A sealed case in a cleaning drone holds busbars and fuses, and needs a lid through which the fuses can be checked without opening it. Measured from the case's axis and the plane of its rim, the rim is a sixteen-sided ring, 216 mm across flats and 4.5 mm wide, with a 3 mm closed-cell foam seal stuck on it. Eight bosses, 10 mm across with M4 threads, stand outside the rim at every other corner, on a radius of 115.5 mm, with their faces 2 mm above the rim; other units leave a radius of 130 mm free. The aircraft works in spray and is hosed down, and 100 lids are needed a year.

The fuses must be seen, so the lid is clear polycarbonate. It is flat, so it is cut from 3 mm sheet and needs no tool.

The outline follows the rim's sixteen sides at 224 mm across flats, 4 mm past the seal all round. Eight round ears of 6 mm radius reach out over the bosses, to a radius of 121.5 mm, inside the 130 mm that is free.

The lid seats on the bosses and not on the foam. That fixes the seal's height at 2 mm, a squeeze of one third, however hard the screws are tightened. The 4.5 mm screw holes begin at a radius of 113.2 mm, while the seal's corners end at 110.1 mm. Every hole is therefore outside the sealed room, and the screws need no seals of their own.

The model, in CadQuery:

```python
"""Case lid. Clear, so that the fuses can be seen.

z = 0 is its underside, which lies on the bosses, 2 mm above the plane of the rim."""

import math
import cadquery as cq

CLEAR = {3: 3.4, 4: 4.5, 5: 5.5, 6: 6.6, 8: 9}


def polar(r, degrees):
    return r * math.cos(math.radians(degrees)), r * math.sin(math.radians(degrees))


ARMS = 8
AZIMUTHS = [360 / ARMS * (k + 0.5) for k in range(ARMS)]
CASE_SIDES = 16
CASE_FLAT = 108
CASE_LID_T = 3
CASE_LUG_D = 10
CASE_LUGS = [polar(115.5, a - 180 / CASE_SIDES) for a in AZIMUTHS]


def case_outline(flat):
    return (
        cq.Workplane("XY")
        .transformed(rotate=(0, 0, 180 / CASE_SIDES))
        .polygon(CASE_SIDES, 2 * flat / math.cos(math.pi / CASE_SIDES))
    )


lugs = (
    cq.Workplane("XY")
    .pushPoints(CASE_LUGS)
    .circle(CASE_LUG_D / 2 + 1)
    .extrude(CASE_LID_T)
)

result = (
    case_outline(CASE_FLAT + 4)
    .extrude(CASE_LID_T)
    .union(lugs)
    .faces(">Z")
    .workplane(origin=(0, 0, 0))
    .pushPoints(CASE_LUGS)
    .hole(CLEAR[4])
)
```
